A camera box and its tilt servo must lift out of a robot's turret as one unit, and this base carries their two upright posts. Seen from the front, and measured from the box's centre and the tilt axis, both posts run from 11 mm ahead to 25 mm behind; one is 5 mm thick with its inner face 32 mm to the right, and the other is 12 mm thick with its inner face 18 mm to the left and two pilot holes for 3 mm screws in its foot, 2 mm ahead and 16 mm behind. M4 nuts in the turret floor lie 38 mm left and 46 mm right, both 19 mm behind the axis. The box is 32 mm wide and looks out through a 34 mm slot in the turret's front wall. The walls leave 60 mm to each side and 30 mm in front, the servo can stall at 0.2 Nm, and one base is needed a year.

The posts must stand square and in line, or the camera box binds between them. I rout a groove 2 mm deep for each foot into a 5 mm plywood plate of 100 x 52 mm. The grooves are 0.2 mm wider than the posts, and longer by 2.4 mm, because a cutter leaves round ends.

The thick post must come off again to release the box and servo. Its two screws come from below, and their heads are countersunk so that the plate lies flat on the floor. This means routing from both sides.

Two 4.5 mm holes take the M4 screws. They are outside the posts, where a driver reaches them from above. Their 0.25 mm of play to each side lets the box be centred before tightening. A 34 mm square window between the posts removes wood that carries nothing.

CAD program (build123d, mm):

```python
"""Tilt base. The play of its two screws lets the camera box be centred in the slot of the turret's front wall.

X is measured from the box's centre, and Y from the axis on which the turret turns, 139 mm behind the tilt axis.
The front is toward -Y, and the underside is at Z = 0.
"""

from build123d import *

CLEAR = {2: 2.2, 2.5: 2.8, 3: 3.4, 4: 4.5, 6: 6.6}  # clearance holes
WOOD_HEAD = 6
PLY = 5
SMALL_ROUTER_R = 1.6
HOUSED, GROOVE_PLAY = 2, (0.2, 2.4)  # a piece that stands in a routed groove: how deep, and the groove's extra width and length
TILT_SERVO = dict(length=23, width=12, shaft=6, top=9, tabs=13.5, bottom=32, horn=2, holes=[(-14, 0), (14, 0)], hole=2.4)
TAB_T = 2.5
TILT_Y = -139
BOX_W = 32
POST_FRONT = 11
POST_BACK = 25
PIVOT_POST_T = 12
POST_SCREWS = (-2, 16)
TILT_BASE_AT, TILT_BASE, TILT_BASE_WINDOW = (4, -132), (100, 52), (34, 34)  # lifts out with servo and camera
TILT_BASE_SCREWS = [(-38, -120), (46, -120)]
BUSH_GAP = 2
DOWN = (0, 0, -1)


def facing(point, way):
    """A place whose Z points that way."""
    return Plane(origin=point, z_dir=way).location


SERVO_POST_X, PIVOT_POST_X = BOX_W / 2 + TILT_SERVO["tabs"] + TAB_T, -BOX_W / 2 - BUSH_GAP - PIVOT_POST_T
PIVOT_POST_SCREWS = [(PIVOT_POST_X + PIVOT_POST_T / 2, TILT_Y + y) for y in POST_SCREWS]


def groove(width, length):
    """The groove for a square-cornered edge of that size, which stops against its round corners."""
    with BuildSketch() as outline:
        RectangleRounded(width + GROOVE_PLAY[0], length + GROOVE_PLAY[1], SMALL_ROUTER_R)
    return outline.sketch


with BuildPart() as base:
    with BuildSketch():
        with Locations(TILT_BASE_AT):
            RectangleRounded(*TILT_BASE, 5)
            RectangleRounded(*TILT_BASE_WINDOW, 6, mode=Mode.SUBTRACT)
    extrude(amount=PLY)
    with BuildSketch(Plane.XY.offset(PLY)):  # grooves for the two posts
        for x, thickness in ((SERVO_POST_X, PLY), (PIVOT_POST_X, PIVOT_POST_T)):
            with Locations((x + thickness / 2, TILT_Y + (POST_BACK - POST_FRONT) / 2)):
                add(groove(thickness, POST_FRONT + POST_BACK))
    extrude(amount=-HOUSED, mode=Mode.SUBTRACT)
    with Locations(*[facing((x, y, 0), DOWN) for x, y in PIVOT_POST_SCREWS]):
        CounterSinkHole(CLEAR[3] / 2, WOOD_HEAD / 2, counter_sink_angle=90)
    with Locations(*TILT_BASE_SCREWS):
        Hole(CLEAR[4] / 2)

result = base.part
```
